- Earthed return conductor of a 53.5 V power system: from one board terminal to three field terminals.
- Datum: axis of the board terminal's M6 screw, on its rear face. Sizes run right, back and up.
- Current: 75 A from the board; up to 80 A at any one field terminal.
- Field terminals: mouths 27 back, at -18, 0 and +18 across, 10 mm wide and high. Clamp screws 34 back; slots end 41 back. The conductor's underside must lie 68.5 up.
- Support: an insulator with an M6 thread, 45 right and 17 back, its top 68.5 up. An earth lug shares its bolt.
- On the way up it passes a deck opening from -89.5 to +14.5 across and from 8 in front to 12 back.
- Limit: 3.5 A/mm². 2,000 a year.

One piece of copper should do this, since every bolted joint adds resistance. I laser it from 3 mm sheet, bend it once and tin it.

A leg 20 wide rises from the board terminal through the deck opening, with 4.5 mm to spare at the near side. It turns back with an inner radius of 3, one thickness, into a crossbar 16 wide that reaches the insulator. Three teeth, 8 wide, run on into the terminals and end 5 mm past the clamp screws.

The teeth decide the thickness: 80 / (8 × 3) = 3.3 A/mm², just inside the limit. At the board terminal's hole, 75 A crosses (20 - 8) × 3 = 36 mm², or 2.1 A/mm².

Both M6 holes are 8 mm. The bar has to meet a board, an insulator and three clamps at once, and the play lets it settle before the bolts are tightened.

The model, in FreeCAD:

```python
"""Positive busbar. The earthed return: from the board terminal, here called the post, to a comb in the three field terminals.

x runs right, y back and z up. The brief's datum lies at (PLUS_POST, BAR_Y, POST_Z) = (55, 316, 132).
"""

import math

import FreeCAD as App
import Part
from FreeCAD import Vector

DEPTH = 370
THIN = 1.0
RAIL_H = 23.5
PANEL_Z = 179
DECK = PANEL_Z - RAIL_H
WALL_Y = DEPTH - THIN  # the deck's rear edge is bent up to a wall for the field terminals
BULK_Y = 296
STANDOFF = 6
BACK_T = 2
BACK_Y = BULK_Y + STANDOFF
POST_Z = 132
POST_H = 12
BAR_T = 3
BAR_W = 20
TOOTH = 8
INSULATOR_H = 45
MINUS_X = -80
PLUS_Y = 333
PLUS_POST = 55
BAR_Z, BAR_Y = DECK + INSULATOR_H, BACK_Y + BACK_T + POST_H
BAR_HOLE = 8
CONTACTOR_POLES = (160, 195)
INSULATORS = [(MINUS_X, 79), (MINUS_X, CONTACTOR_POLES[1]), (100, PLUS_Y)]  # the last one carries this bar
BLOCK_WAY = 18
BLOCK_CLAMP = 19

BAR_TOP = BAR_Z + BAR_T
DROP = BAR_TOP - POST_Z + BAR_W / 2

back = BAR_Y + 2 * BAR_T

# The bent strip, from the post up and back to the comb
side = PLUS_POST - BAR_W / 2
bend = Vector(side, back, BAR_TOP - 2 * BAR_T)
diagonal = Vector(0, -math.sqrt(0.5), math.sqrt(0.5))

p1 = Vector(side, PLUS_Y, BAR_TOP)
p2 = Vector(side, back, BAR_TOP)
p3 = Vector(side, BAR_Y, BAR_TOP - 2 * BAR_T)
p4 = Vector(side, BAR_Y, BAR_TOP - DROP)
p5 = Vector(side, BAR_Y + BAR_T, BAR_TOP - DROP)
p6 = Vector(side, BAR_Y + BAR_T, BAR_TOP - 2 * BAR_T)
p7 = Vector(side, back, BAR_Z)
p8 = Vector(side, PLUS_Y, BAR_Z)

profile = Part.Wire([
    Part.LineSegment(p1, p2).toShape(),
    Part.Arc(p2, bend + diagonal * (2 * BAR_T), p3).toShape(),
    Part.LineSegment(p3, p4).toShape(),
    Part.LineSegment(p4, p5).toShape(),
    Part.LineSegment(p5, p6).toShape(),
    Part.Arc(p6, bend + diagonal * BAR_T, p7).toShape(),
    Part.LineSegment(p7, p8).toShape(),
    Part.LineSegment(p8, p1).toShape(),
])
strip = Part.Face(profile).extrude(Vector(BAR_W, 0, 0))

# The comb's spine and its three teeth
left = PLUS_POST - BLOCK_WAY - TOOTH / 2
right = INSULATORS[2][0] + BAR_W / 2
spine = Part.makeBox(right - left, 16, BAR_T, Vector(left, PLUS_Y - 8, BAR_Z))

tip = WALL_Y - BLOCK_CLAMP + 5
teeth = [
    Part.makeBox(TOOTH, tip - PLUS_Y, BAR_T, Vector(left + i * BLOCK_WAY, PLUS_Y, BAR_Z))
    for i in range(3)
]

# Holes for the bolts into the insulator and the post
stud_hole = Part.makeCylinder(BAR_HOLE / 2, BAR_T, Vector(*INSULATORS[2], BAR_Z))
post_hole = Part.makeCylinder(BAR_HOLE / 2, BAR_T, Vector(PLUS_POST, BAR_Y, POST_Z), Vector(0, 1, 0))

result = strip.multiFuse([spine] + teeth).cut(stud_hole).cut(post_hole).removeSplitter()
Part.show(result)
```
